A small petrol engine drives a hydrostatic unit through one XPA V-belt, 12.7 mm wide and 10 mm high, and this is the wheel on the engine; 200 are made a year. The shaft is 20 mm in diameter with a 5 mm key, and the belt's middle runs 13 mm from the engine's face, while a pump coupling occupies the shaft from 36 mm outward. At 3,600 rpm it passes up to 3 kW and must turn a pulley of 125 mm datum diameter at about 2,300 rpm, in dust and damp under a vented cover.

The speeds fix the size: 125 × 2,300 / 3,600 gives 80 mm datum diameter. The rim stands 2.8 mm above that, so it measures 85.6 mm.

The wheel is turned from C45 in one piece, broached for the key and zinc plated. The groove has a 34° angle for this small diameter and is 14 mm deep. That leaves 4 mm under the belt, so it wedges on the flanks and never rides on the floor.

The rim is 20 mm wide. A 40 mm hub adds 12 mm on the side away from the engine, and the wheel ends 35 mm from the engine's face, 1 mm short of the coupling. In the middle of that hub an M6 set screw presses on the key and stops the wheel from creeping. The torque is 3,000 W / 377 rad/s = 8 N m, a light load for the key.

The part in CadQuery (millimetres):

```python
"""Engine pulley. z = 0 is the belt's middle, 13 mm from the engine's face, and z points away from the engine."""

from math import radians, tan
import cadquery as cq

KEY_PLAY = 0.03
CRANK_D = 20
PULLEY_DS = (80, 125)
PULLEY_W = 20
PULLEY_HUB = 12
BELT_TOP = 12.7
BELT_ABOVE = 2.8
BELT_ANGLE = 38


def hub_keyway(width, reach):
    return cq.Workplane("XY").box(reach, width + KEY_PLAY, 4 * PULLEY_W, centered=(False, True, True))


PULLEY_KEY, PULLEY_HUB_R, GROOVE_DEEP, SET_SCREW_Z = (5, 5, 3, 2.3), 20, 14, (PULLEY_W + PULLEY_HUB) / 2


def groove_floor(d):
    return BELT_TOP - 2 * GROOVE_DEEP * tan(radians((BELT_ANGLE if d > 118 else 34) / 2))


def pulley_rim(d):
    r, half, floor = d / 2 + BELT_ABOVE, PULLEY_W / 2, groove_floor(d) / 2
    return [
        (r - 0.5, -half),
        (r, -half + 0.5),
        (r, -BELT_TOP / 2),
        (r - GROOVE_DEEP, -floor),
        (r - GROOVE_DEEP, floor),
        (r, BELT_TOP / 2),
        (r, half - 0.5),
        (r - 0.5, half),
    ]


def pulley_blank(d):
    bore, half = CRANK_D / 2, PULLEY_W / 2
    top = half + PULLEY_HUB
    section = [
        (bore, -half + 0.5),
        (bore + 0.5, -half),
        *pulley_rim(d),
        (PULLEY_HUB_R, half),
        (PULLEY_HUB_R, top - 1),
        (PULLEY_HUB_R - 1, top),
        (bore, top),
    ]
    return cq.Workplane("XZ").polyline(section).close().revolve(360, (0, 0, 0), (0, 1, 0))


d = PULLEY_DS[0]

# set screw on the key
set_screw = cq.Workplane("YZ", origin=(0, 0, SET_SCREW_Z)).circle(3).extrude(25)

result = (
    pulley_blank(d)
    .cut(hub_keyway(PULLEY_KEY[0], CRANK_D / 2 + PULLEY_KEY[3]))
    .cut(set_screw)
)
```
